This tray closes the underside of a measuring machine's carriage, over the workpiece. Datum: the axis of the square vertical ram (x across, y to the rear) and the carriage's flat lower face (z up).

- Four M6 threads in the lower face at x ±80, y 110 and 250. Under each stands a loose spacer, 18 mm across and 19 mm long.
- A spring screw at x 0, y 215 reaches down to z -18.
- The ram is 80 x 80 mm and moves vertically. A lug on it, x 64 to 92 and y -40 to -4, passes through near the top of its stroke, with a socket that stands out of its side to x 93.5.
- The cover above has its sides' outer faces at x ±118 and their lower edge at z 43. Its front wall has its inner face at y -103 and runs down to z -21, where it is 214 mm wide.
- A fixed beam passes above z 48; a fixed gutter starts at y 338.
- The tray must come off downward. 120 a year.

The tray only keeps dust out and hands off, so 2 mm 5052 sheet is enough and keeps the moving mass low. It is laser-cut and folded up on three sides. The front stays open because the cover's front wall closes it.

The floor's inner face lies at z -19, 1 mm below the spring screw. Going lower would cost room over the workpiece. The sides lean out from 107 to 118 mm so that they end flush with the cover's edge. Their outer faces rise to z 42.5, but the sheet is cut square and leans by 10°, so its inner edge stands at z 42.84, only 0.16 mm short of the cover. A fold can err by more than that: before the tray is made, the sides must be cut 0.4 mm lower, to z 42.1 outside, which leaves just over 0.5 mm. The rear wall stands at y 315, 23 mm clear of the gutter.

The opening follows what passes through it: 86 mm square for the ram, 3 mm clear all round, with a side notch that leaves 4 mm beside the lug, 2.5 mm beside its socket and 3 mm behind it. Four 6.6 mm holes take the screws from below, which clamp the floor against the spacers.

The part in FreeCAD (millimetres):

```python
"""Carriage pan. The origin lies on the ram's axis, 48 mm above the carriage's lower face."""

import math
import FreeCAD as App
import Part
from FreeCAD import Vector

Z = Vector(0, 0, 1)
BOTH = (-1, 1)
COVER_T = 2
QUILL = 80
TOWER_HALF = 118
TOWER_FRONT = -105
TOWER_LOW = -69
TOWER_HEM = -5
PAN_HALF = 107
PAN_REAR = 315
HOUSING_X = (64, 92)
HOUSING_Y = (-QUILL / 2, -4)
CLEAR = {3: 3.4, 4: 4.5, 5: 5.5, 6: 6.6, 8: 9, 10: 11}
SEAM_GAP = 0.2


def polygon(points):
    return Part.Face(Part.makePolygon(points + points[:1]))


def bend(a, b, angle):
    """A bend of inner radius COVER_T, up from the floor's lower edge a-b."""
    section = polygon([a, b, b + Z * COVER_T, a + Z * COVER_T])
    return section.revolve(a + Z * 2 * COVER_T, b - a, angle)


PAN_SCREWS = [Vector(s * 80, y, TOWER_LOW) for s in BOTH for y in (110, 250)]

front, rise = TOWER_FRONT + COVER_T + 0.5, TOWER_HEM - 0.5 - TOWER_LOW
lean = TOWER_HALF - PAN_HALF
slope = math.hypot(lean, rise)
angle = math.degrees(math.atan2(rise, lean))
side_setback = 2 * COVER_T * math.tan(math.radians(angle / 2))
rear_setback = 2 * COVER_T
seam = COVER_T + SEAM_GAP
relief = COVER_T  # where two bends meet

# Floor, between the bends
floor_x = PAN_HALF - side_setback
floor_y = PAN_REAR - rear_setback
floor = Part.makeBox(2 * floor_x, floor_y - front, COVER_T, Vector(-floor_x, front, TOWER_LOW))

# Leaning side walls
up = Vector(-lean, 0, rise).normalize()
inward = Vector(rise, 0, lean).normalize()
corner = Vector(-PAN_HALF, front, TOWER_LOW)
low, high = corner + up * side_setback, corner + up * slope
side_wall = polygon([low, high, high + inward * COVER_T, low + inward * COVER_T]).extrude(
    Vector(0, PAN_REAR - seam - front, 0))
side_bend = bend(Vector(-floor_x, front, TOWER_LOW), Vector(-floor_x, floor_y - relief, TOWER_LOW), angle)
sides = [side_wall, side_bend]
sides += [s.mirror(Vector(0, 0, 0), Vector(1, 0, 0)) for s in sides]

# Upright rear wall, its ends parallel to the side walls
low_x, high_x = [PAN_HALF + (lean * h - seam * slope) / rise for h in (rear_setback, rise)]
rear_wall = polygon([
    Vector(-low_x, PAN_REAR, TOWER_LOW + rear_setback),
    Vector(low_x, PAN_REAR, TOWER_LOW + rear_setback),
    Vector(high_x, PAN_REAR, TOWER_LOW + rise),
    Vector(-high_x, PAN_REAR, TOWER_LOW + rise),
]).extrude(Vector(0, -COVER_T, 0))
rear_bend = bend(Vector(-floor_x + relief, floor_y, TOWER_LOW), Vector(floor_x - relief, floor_y, TOWER_LOW), 90)

part = floor.multiFuse(sides + [rear_wall, rear_bend]).removeSplitter()

gap, lug_x, lug_y = QUILL / 2 + 3, HOUSING_X[1] + 4, HOUSING_Y[1] + 3
opening = [(-gap, -gap), (lug_x, -gap), (lug_x, lug_y), (gap, lug_y), (gap, gap), (-gap, gap)]
cutout = polygon([Vector(x, y, TOWER_LOW) for x, y in opening]).extrude(Z * COVER_T)
cutout = cutout.makeFillet(3, [e for e in cutout.Edges if e.BoundBox.ZLength > COVER_T / 2])
holes = [Part.makeCylinder(CLEAR[6] / 2, COVER_T, p) for p in PAN_SCREWS]

result = part.cut([cutout] + holes)
Part.show(result)
```
